Two 5 mm LEDs form the eyes of a toy figure. They have no circuit board, so this part joins their negative legs and also keeps the lamps at their spacing.

Datum is the point midway between the lamps, level with the back of their flanges. The lamps sit 13 mm to either side. Each negative leg is 0.5 mm square, centred 1.27 mm below its lamp's axis, and reaches 4 mm back. The space above belongs to the positive legs and their resistors. One common return, a bare 0.6 mm wire, comes down at the middle. It crosses 4.8 mm below the lamps' axes and 4.9 mm back.

Each lamp draws 17 mA. The user pushes the pair into sockets by hand and pulls it out again when changing batteries. 20 a year.

A bare copper wire of 0.6 mm is conductor and frame in one. It carries 34 mA with ease, takes solder directly and bends by hand, which suits a few pieces a year.

About 33 mm of wire gets three bends of 1.2 mm radius, measured to its centre. The two ends turn forward for 3.5 mm and lie along the undersides of the legs. That gives a straight soldered lap of 2.3 mm at each lamp, far stronger than a butt joint when the lamps are pulled, and stops 0.8 mm short of the flanges.

Between the lamps the wire passes just behind the leg tips and dips by 3 mm to the middle. There it touches the return wire, 4.8 mm below the lamps' axes, and one drop of solder joins them. The dip also leads away from the positive side above.

The part in CadQuery (millimetres):

```python
"""Lamp bridge. Bare wire that joins the two cathodes; its ends lie along their legs.
The origin is midway between the lamps, 1.82 below their axes and 4.3 behind the backs of their flanges; y points up, z forward."""

import cadquery as cq

EYE_X = 13
BARE_WIRE = 0.6
BRIDGE_RISE, BRIDGE_BEND, BRIDGE_END = 3, 1.2, 3.5


def bridge_path():
    return [(-EYE_X, 0, BRIDGE_END), (-EYE_X, 0, 0), (0, -BRIDGE_RISE, 0), (EYE_X, 0, 0), (EYE_X, 0, BRIDGE_END)]


path = cq.Wire.makePolygon(bridge_path()).fillet(BRIDGE_BEND)
bridge = cq.Workplane("XY", origin=bridge_path()[0]).circle(BARE_WIRE / 2).sweep(path)

result = bridge
```
